This is the fixed foot of a robot arm, 400 a year, used indoors; heights run from its mounting face, y forward from the turning axis. Below, it takes four M16 on a 280 mm square and two 12 mm dowels at (148, 114) and (−148, −114); at 201 mm it carries a reducer with a 176 mm spigot and nine M10 on 130, an 86 mm tube flange under its middle and a 5 mm grease outlet 56 left. A 180 mm square connector plate closes the rear at y = −178, centred 93 up, on eight M4 about its centre, four on 168 x 136 and four on 58 x 166, and a metre of 25 mm harness loops inside. A 20 mm thick stop swings on a 12 mm pin at y −153, 198 up, between two 16 mm pins 37.9 either side and 209 up, and takes 43 kN. The turning case, 232 across, starts at 220; a dog passes outside at 244.

A hollow housing with a box and a solid block for the stop is cast in sand around one core; the stop's pocket is milled into the block. Ductile iron suits the stop's blow, which the pins pass into both walls of the pocket.

The foot is 330 mm square and 20 thick. From it a cone with walls just under 10 mm narrows from 280 to 232 mm, which leaves room for the harness loop. Under the reducer the ceiling is 20 mm thick where the nine screw heads bear, and a 92 mm hole lets the tube flange through.

The top is faced at 205, 15 mm under the turning case. Only the stop's block rises higher, to 238; it stands outside the case and 6 mm below the dog. Its pocket is 22 mm wide, for the stop and a spring washer.

A niche on the left gives a straight way to the grease plug. The rear window, 156 x 152, helps to hold the core and lets hands reach the harness.

CAD program (CadQuery, mm):

```python
"""Base."""

import math
import cadquery as cq

DRAFT = 1.2
STOCK = 3  # on machined faces of the large castings
LIGHT_STOCK = 2  # where screw heads and bolt washers bear
LEAD_IN = 0.6
BLEND = 2.5  # in the inside corners of the castings
DOWEL_PRESS, DOWEL_SLIP = 0.04, 0.02  # under and over a dowel
DRILL_POINT = 140
PITCH = {3: 0.5, 4: 0.7, 5: 0.8, 6: 1, 8: 1.25, 10: 1.5, 12: 1.75, 16: 2}
CLEARANCE = {3: 3.4, 4: 4.5, 5: 5.5, 6: 6.6, 8: 9, 10: 11, 12: 13.5, 16: 17.5}
PORT = 10
PORT_PITCH = 1
FINE_CORD = 2
FINE_DEPTH = 1.55
ZERO_SLOT = (6, 3)
FOOT, FOOT_T, FOOT_CORNER, BOLT_PITCH = 330, 20, 20, 280
BASE_DOWEL = (12, 28)
BASE_R_FOOT, BASE_R_TOP, BASE_TOP, BASE_WALL = 140, 116, 205, 9
BASE_CEILING = 181  # the heads of the J1 carrier screws bear here
BASE_HOLE = 92
BOX_HALF, BOX_REAR, BOX_TOP = 94, -178, 184
BOX_WINDOW, BOX_WINDOW_Z = (156, 152), 92
PANEL_Z = 93
STOP_BLOCK_W, STOP_BLOCK_FRONT, STOP_BLOCK_TOP = 122, -130, 238
STOP_Y, STOP_Z, STOP_T, STOP_REACH = -153, 198, 20, 68
STOP_W = (30, 24)
STOP_POCKET, STOP_PLAY, STOP_FLOOR = 106, 2, 181
STOP_PIN = 12
PAD_PIN = (16, 50)
STOP_PAD, STOP_PAD_REACH = (PAD_PIN[0], 24, STOP_T), 30  # a rubber tube on a pin (bore, outside, length), and how far up the stop it bears
STOP_SWING = 33
NICHE_X, NICHE_W, NICHE_Z = -108, 44, 131
DRAIN_R, DRAIN_Z, DRAIN_D, DRAIN_RING = 56, 190, 5, 8  # the grease outlet of J1, under its reducer
J1_SEAT, J1_CARRIER_D, J1_CARRIER_PCD = 201, 176, 130
DOWELS = [(-148, -114), (148, 114)]


def corners(w, h):
    return [(a * w / 2, b * h / 2) for a, b in ((1, 1), (-1, 1), (-1, -1), (1, -1))]


def oblong(w, h, r):
    return cq.Sketch().rect(w, h).vertices().fillet(r)


def turn(profile):
    """Revolves a profile of (radius, height) points about Z."""
    return cq.Workplane("XZ").polyline(profile).close().revolve(360, (0, 0, 0), (0, 1, 0))


def blend(body, other, r):
    """Joins two bodies and rounds the inside corner where they meet."""
    a, b = body.val(), other.val()

    def shared(edge):
        at = cq.Vertex.makeVertex(*edge.positionAt(0.5).toTuple())
        return edge.Center().z > 0 and a.distance(at) < 0.01 and b.distance(at) < 0.01

    return body.union(other).edges().filter(shared).fillet(r)


def sink(plane, points, profile):
    """Turned cutters, sunk from points of a plane against its normal."""
    tool = turn(profile).val()
    return cq.Workplane(plane).pushPoints(points).eachpoint(lambda loc: tool.moved(loc), True)


def drill_tip(d):
    return d / 2 / math.tan(math.radians(DRILL_POINT / 2))


def drilled(d, depth):
    return [(0, 0), (d / 2, 0), (d / 2, -depth), (0, -depth - drill_tip(d))]


def tapped(d, pitch, depth):
    """A blind thread; the drill that goes first runs two pitches deeper."""
    core, deep = round(d - pitch + 0.001, 1), depth + 2 * pitch
    return [(0, 0), (d / 2, 0), (d / 2, -depth), (core / 2, -depth), (core / 2, -deep), (0, -deep - drill_tip(core))]


def reamed(d, depth):
    return [(0, 0), (d / 2 + 0.3, 0), (d / 2, -0.3), (d / 2, -depth), (0, -depth)]


def base_form():
    """The outside as cast: foot, cone, connector box, the block for the swinging stop and the niche of the grease plug."""
    low, rear = -STOCK, BOX_REAR - 20
    top_half = BOX_HALF - (BOX_TOP - low) * math.tan(math.radians(DRAFT))
    box = (
        cq.Workplane("XZ")
        .polyline([(-BOX_HALF, low), (BOX_HALF, low), (top_half, BOX_TOP), (-top_half, BOX_TOP)])
        .close()
        .extrude(-rear)
        .edges("|Y and >Z")
        .fillet(2)
    )
    deep = STOP_BLOCK_FRONT - rear - 5
    stop = (
        cq.Workplane("XY", origin=(0, STOP_BLOCK_FRONT - deep / 2, BOX_TOP - 4))
        .placeSketch(oblong(STOP_BLOCK_W, deep, 5))
        .extrude(STOP_BLOCK_TOP - BOX_TOP + 4, taper=DRAFT)
        .faces(">Z")
        .edges()
        .fillet(2)
    )
    plate = (
        cq.Sketch()
        .rect(FOOT, FOOT)
        .vertices()
        .chamfer(FOOT_CORNER)
        .reset()
        .vertices()
        .fillet(FOOT_CORNER / 2)
    )
    foot = (
        cq.Workplane("XY", origin=(0, 0, low))
        .placeSketch(plate)
        .extrude(FOOT_T - low, taper=2 * DRAFT)
        .faces(">Z")
        .edges()
        .fillet(3)
    )
    cone = (
        turn([(0, FOOT_T - 1), (BASE_R_FOOT, FOOT_T - 1), (BASE_R_TOP, BASE_TOP + STOCK), (0, BASE_TOP + STOCK)])
        .faces(">Z")
        .edges()
        .fillet(5)
    )
    form = blend(foot, cone, 10)
    form = blend(form, box, 2 * BLEND)
    form = blend(form, stop, BLEND)
    niche = (
        cq.Workplane("XY", origin=((NICHE_X - BASE_R_FOOT) / 2, 0, NICHE_Z))
        .placeSketch(oblong(NICHE_X + BASE_R_FOOT, NICHE_W, 5))
        .extrude(BASE_TOP + 2 * STOCK - NICHE_Z, taper=-DRAFT)
    )
    return form.cut(niche)


def base_room():
    """The hollow, open at the bottom, at the top and behind the connectors.."""
    roof = BASE_CEILING - LIGHT_STOCK
    room = (
        turn([(0, -10), (BASE_R_FOOT - BASE_WALL + 3, -10), (BASE_R_TOP - BASE_WALL + 3, roof), (0, roof)])
        .faces(">Z")
        .edges()
        .fillet(10)
    )
    hole = cq.Workplane("XY").circle(BASE_HOLE / 2).extrude(BASE_TOP + 10)
    window = (
        cq.Workplane("XZ", origin=(0, -40, BOX_WINDOW_Z))
        .placeSketch(oblong(*BOX_WINDOW, 12))
        .extrude(-BOX_REAR - 20)
    )
    behind = NICHE_W / 2 + BASE_WALL
    niche_wall = (
        cq.Workplane("XY", origin=((NICHE_X + BASE_WALL - BASE_R_FOOT) / 2, 0, NICHE_Z - BASE_WALL))
        .placeSketch(oblong(NICHE_X + BASE_WALL + BASE_R_FOOT, 2 * behind, 12))
        .extrude(roof - NICHE_Z + BASE_WALL)
    )
    return room.union(hole).union(window).cut(niche_wall)


def stop_pad_place(side):
    """Where the flank of the stop, tipped by its whole swing, meets a pad."""
    half = (STOP_W[0] + (STOP_W[1] - STOP_W[0]) * STOP_PAD_REACH / STOP_REACH + STOP_PAD[1]) / 2
    c, s = math.cos(math.radians(STOP_SWING)), math.sin(math.radians(STOP_SWING))
    return side * (half * c + STOP_PAD_REACH * s), STOP_Z - half * s + STOP_PAD_REACH * c


PANEL_SCREWS = [(x, PANEL_Z + z) for x, z in corners(168, 136) + corners(58, 166)]
PAD_PINS = [stop_pad_place(1), stop_pad_place(-1)]
DRAIN_PLUG_X, DRAIN_SEAT_Z = NICHE_X + 3, J1_SEAT - FINE_DEPTH

SOLE = cq.Plane(origin=(0, 0, 0), xDir=(1, 0, 0), normal=(0, 0, -1))
REAR = cq.Plane(origin=(0, BOX_REAR, 0), xDir=(1, 0, 0), normal=(0, -1, 0))
DRAIN = cq.Plane(origin=(DRAIN_PLUG_X, 0, DRAIN_Z), xDir=(0, 1, 0), normal=(-1, 0, 0))

base = base_form().cut(base_room())

# rear, sole and top
base = base.cut(cq.Workplane(REAR).center(0, 118).rect(2 * BOX_HALF + 10, 250).extrude(20 + STOCK))
base = base.cut(cq.Workplane(SOLE).center(0, 6).rect(FOOT + 10, FOOT + 26).extrude(STOCK + 1))
base = base.cut(cq.Workplane("XY", origin=(0, 0, BASE_TOP)).circle(BASE_R_TOP + 3).extrude(STOCK + 1))

# carrier screws and seat
carrier_screws = cq.Workplane("XY", origin=(0, 0, BASE_CEILING)).polarArray(J1_CARRIER_PCD / 2, 0, 360, 9)
base = base.cut(carrier_screws.circle(CLEARANCE[10] / 2).extrude(J1_SEAT - BASE_CEILING))
base = base.cut(carrier_screws.circle(20 / 2).extrude(-LIGHT_STOCK - 1))
seat_r = J1_CARRIER_D / 2
base = base.cut(
    turn([(0, BASE_TOP), (seat_r + LEAD_IN, BASE_TOP), (seat_r, BASE_TOP - LEAD_IN), (seat_r, J1_SEAT), (0, J1_SEAT)])
)

# bolts, jacks and dowels of the foot
base = (
    base.copyWorkplane(cq.Workplane("XY", origin=(0, 0, FOOT_T)))
    .pushPoints(corners(BOLT_PITCH, BOLT_PITCH))
    .cboreHole(CLEARANCE[16], 32, LIGHT_STOCK)
)
base = (
    base.copyWorkplane(cq.Workplane("XY", origin=(0, 0, FOOT_T)))
    .pushPoints(corners(226, 300) + corners(232, 244))
    .hole(10)
)
base = base.cut(
    sink(SOLE, corners(2 * DOWELS[1][0], 2 * DOWELS[1][1]), reamed(BASE_DOWEL[0] + DOWEL_SLIP, FOOT_T))
)

# pocket and pins of the swinging stop
base = base.cut(
    cq.Workplane("XY", origin=(0, STOP_Y, STOP_FLOOR))
    .placeSketch(oblong(STOP_POCKET, STOP_T + STOP_PLAY, 5.2))
    .extrude(STOP_BLOCK_TOP - STOP_FLOOR + 1)
)
pin_depth = STOP_BLOCK_FRONT - BOX_REAR + 1
base = base.cut(sink(REAR, PANEL_SCREWS, tapped(4, PITCH[4], 10)))
base = base.cut(sink(REAR, [(0, STOP_Z)], reamed(STOP_PIN - DOWEL_PRESS, pin_depth)))
base = base.cut(sink(REAR, PAD_PINS, reamed(PAD_PIN[0] - DOWEL_PRESS, pin_depth)))

# takes the tongue of a gauge that is pinned to the turning part above, to set the axis to zero
base = base.cut(
    cq.Workplane("XY", origin=(0, STOP_BLOCK_FRONT - 6, STOP_BLOCK_TOP - ZERO_SLOT[1]))
    .placeSketch(oblong(ZERO_SLOT[0], 24, 2.6))
    .extrude(ZERO_SLOT[1] + 1)
)

# grease drain: a tapped port with a spot face for its sealing ring, the way in and the well under the reducer
base = base.cut(cq.Workplane(DRAIN).circle(18 / 2).extrude(4))
base = base.cut(sink(DRAIN, [(0, 0)], tapped(PORT, PORT_PITCH, 12)))
base = base.cut(sink(DRAIN, [(0, 0)], drilled(6, -DRAIN_PLUG_X - DRAIN_R + 2)))
well = cq.Workplane("XY", origin=(-DRAIN_R, 0, DRAIN_SEAT_Z))
base = base.cut(well.circle((DRAIN_RING + 2 * FINE_CORD + 0.4) / 2).extrude(FINE_DEPTH))
base = base.cut(sink(well.plane, [(0, 0)], drilled(DRAIN_D, DRAIN_SEAT_Z - DRAIN_Z)))

result = base
```
